Back and side walls of a switchgear box on a crane-hung glass lifter; a separate top and floor close its ends. Datum: the middle of the back's outside, x toward the mast, v up.

- M6 fixing points at x = 142 and -30, v = ±140.
- Two equipment rails on M5 studs, 250 mm apart, at v = ±62. Their gear stands up to 112 mm from the datum.
- Door 304 x 302 mm, its face 15 mm in front of the opening; a switch reaches 49 mm behind that face. Its 9 mm gasket runs 6.5 to 15.5 mm in from the box's sides.
- Mast-side wall, 105 mm from the back: cable glands M20 at v = 122 and 10, M25 at v = -128.
- Far wall: a sounder at v = 62, 80 mm from the back, with M4 screws at v = 112 (80 deep) and v = 12 (55 and 105 deep).
- Rain and dust; 60 a year.

Depth comes first. The door's switch must clear the rail gear, which needs at least 146 mm; I take 160 and keep 14 mm for wires.

Back and both sides are one piece of 1.21 mm DC01, laser cut and bent, 312 mm wide and 310 high. That leaves no seam along the back's long edges for rain to enter. Each side ends in a 15 mm lip turned inward, which gives the gasket a flat bed 8.5 mm wide and stiffens the free edge. The lips' ends are mitred to meet those of top and floor. The lips are bent before the sides, while the brake can still reach them.

The sheet is too thin to tap. The M6 points are 8.7 mm holes for press-in nuts, and the rails get 5 mm holes for press-in studs. The sounder sits inside and speaks through seven 3 mm holes, kept close together so that its own mouth can seal round them.

CAD program (CadQuery, mm):

```python
"""Power box."""

import cadquery as cq

BOX_SHEET = 1.21
CLEAR = {4: 4.5, 5: 5.5, 6: 6.6, 8: 9, 10: 11}  # clearance holes, ISO 273
BOX_X = 317
BOX_SCREW_X, BOX_SCREW_V = (175, 347), 140
BOX_W, BOX_H, BOX_D, BOX_LIP = 312, 310, 160, 15
CLINCH_HOLE = 8.7  # self-clinching nut M6
DIN_PITCH = 250
DIN_V = 62
BUZZER_V, BUZZER_W, BUZZER_SCREWS = 62, 80, [(50, 0), (-50, 25), (-50, -25)]
SOUND_HOLE, SOUND_PITCH = 3, 5.5
POWER_GLANDS = [("inner", 20, 122, 105), ("inner", 20, 10, 105), ("inner", 25, -128, 105), ("bottom", 16, 9, 75)]
UP = (True, True, False)


def lip_outline(side):
    """Plan of the mitred return lip that the door's gasket lies on, with its bend."""
    t = BOX_SHEET
    half, wide = BOX_H / 2 - 2 * t - 0.3, BOX_LIP - 2 * t
    wall, knee, edge = BOX_W / 2 + 1, BOX_W / 2 - 2 * t, BOX_W / 2 - BOX_LIP
    points = [(wall, -half), (wall, half), (knee, half), (edge, half - wide), (edge, wide - half), (knee, -half)]
    return [(side * x, y) for x, y in points]


def box_screws(inner):
    return [(inner * (BOX_X - x), side * BOX_SCREW_V) for x in BOX_SCREW_X for side in (-1, 1)]


def box_body(inner, glands):
    """Back and sides in one piece."""
    t = BOX_SHEET
    inside = (
        cq.Workplane("XY", origin=(0, 0, t))
        .box(BOX_W - 2 * t, BOX_H, BOX_D - 2 * t, centered=UP)
        .edges("|Y")
        .fillet(t)
    )
    # the front, open except for the two lips
    opening = (
        cq.Workplane("XY", origin=(0, 0, BOX_D - 2 * t))
        .rect(BOX_W + 10, BOX_H + 10)
        .polyline(lip_outline(1))
        .close()
        .polyline(lip_outline(-1))
        .close()
        .extrude(2 * t + 1)
    )
    body = (
        cq.Workplane("XY")
        .box(BOX_W, BOX_H, BOX_D, centered=UP)
        .edges("|Y")
        .fillet(2 * t)
        .cut(inside)
        .cut(opening)
    )
    back = cq.Workplane("XY")
    body = body.copyWorkplane(back).pushPoints(box_screws(inner)).circle(CLINCH_HOLE / 2).cutBlind(2 * BOX_SHEET)
    body = (
        body.copyWorkplane(back)
        .rarray(DIN_PITCH, 2 * DIN_V, 2, 2)
        .circle(5 / 2)  # clinch studs M5
        .cutBlind(2 * BOX_SHEET)
    )
    for wall, thread, along, depth in glands:
        if wall != "bottom":
            side = inner if wall == "inner" else -inner
            body = (
                body.copyWorkplane(cq.Workplane("YZ", origin=(side * BOX_W / 2, along, depth)))
                .circle(thread / 2 + 0.1)
                .cutBlind(-side * 2 * BOX_SHEET)
            )
    return body


BUZZER_AT = cq.Workplane("YZ", origin=(-BOX_W / 2, BUZZER_V, BUZZER_W))

result = (
    box_body(1, POWER_GLANDS)
    .copyWorkplane(BUZZER_AT)
    .pushPoints(BUZZER_SCREWS)
    .circle(CLEAR[4] / 2)
    .cutBlind(2 * BOX_SHEET)
    .copyWorkplane(BUZZER_AT)
    .circle(SOUND_HOLE / 2)
    .cutBlind(2 * BOX_SHEET)
    .copyWorkplane(BUZZER_AT)
    .polarArray(SOUND_PITCH, 0, 360, 6)
    .circle(SOUND_HOLE / 2)
    .cutBlind(2 * BOX_SHEET)
)
```
